Purpose: to hold a truck's steering tiller clear of the console wall beside it, and to give the tiller's bush a face to run against.

- The pivot is a stud with an M16 end that passes through this part and the wall, and is clamped by a nut outside. Its 24.95 journal begins with a shoulder, which bears on this part.
- The tiller is a 25 mm round bar. Its centreline passes through the middle of a 20 mm boss, whose bush has a 2 mm flange, 44 across, on the wall side.
- Two M12 bolts hold a 6 mm pad to the outside of the 6 mm wall. Their heads, 7.5 high, stand on the tiller's side, and the bar swings over one of them, 70 from the pivot.
- Fingers must not be trapped between bar and wall: 25 clear, to ISO 13854.
- Hand and rod forces tilt the joint with up to about 80 N m.
- Dry indoor use, 20 a year.

The finger gap sets the length. The bar's surface is 12.5 from its centreline and the bush's flange ends at 12, so the collar must be 25 + 12.5 - 12 = 25.5 long.

That gives 25 over the bare wall only. Over the bolt head the gap is 25 - 7.5 = 17.5, which is 7.5 short and can trap a finger. So I ask the designer of the wall and its pad to weld the pad on outside with a 4 mm fillet all round, and to leave out the two bolts and their holes, before the truck is built. The wall is then flat under the bar and the gap is 25 wherever the bar swings over it. The collar is drawn 25.5 long to suit that flat wall; at that length it can't make up for a bolt head. One of 25.5 + 7.5 = 33 could, but it would move the tiller 7.5 further from the wall and need a longer pivot.

It is 44 across, like the flange that rubs on it. That width also steadies the pivot. The narrower seat is under the journal's shoulder, 24.95 by 16.2. To keep it from opening at one edge under 80 N m, the nut has to hold 80,000 x 283 / 1254 = 18 kN, which is within reach of M16.

The bore is 16.2, free on the thread and well under the journal, so the shoulder bears all round. I turn it from free-cutting bar in one clamping where possible, because the end faces must be parallel for the tiller to swing true. Edges get 0.5 outside and 0.3 in the bore. Zinc plating is enough indoors.

CAD program (CadQuery, mm):

```python
"""Tiller collar."""

import cadquery as cq

SHEET = 3
HALF_W = 450
BUSH_L = 20
BUSH_FLANGE = 2
TILLER_Y = 409.5
PIVOT_HOLE = 16.2
TILLER_COLLAR_L = HALF_W - SHEET - TILLER_Y - BUSH_L / 2 - BUSH_FLANGE
TILLER_COLLAR_D = 44

result = (
    cq.Workplane("XY")
    .circle(TILLER_COLLAR_D / 2)
    .circle(PIVOT_HOLE / 2)
    .extrude(TILLER_COLLAR_L)
    .edges(cq.selectors.RadiusNthSelector(0))
    .chamfer(0.3)
    .edges(cq.selectors.RadiusNthSelector(-1))
    .chamfer(0.5)
)
```
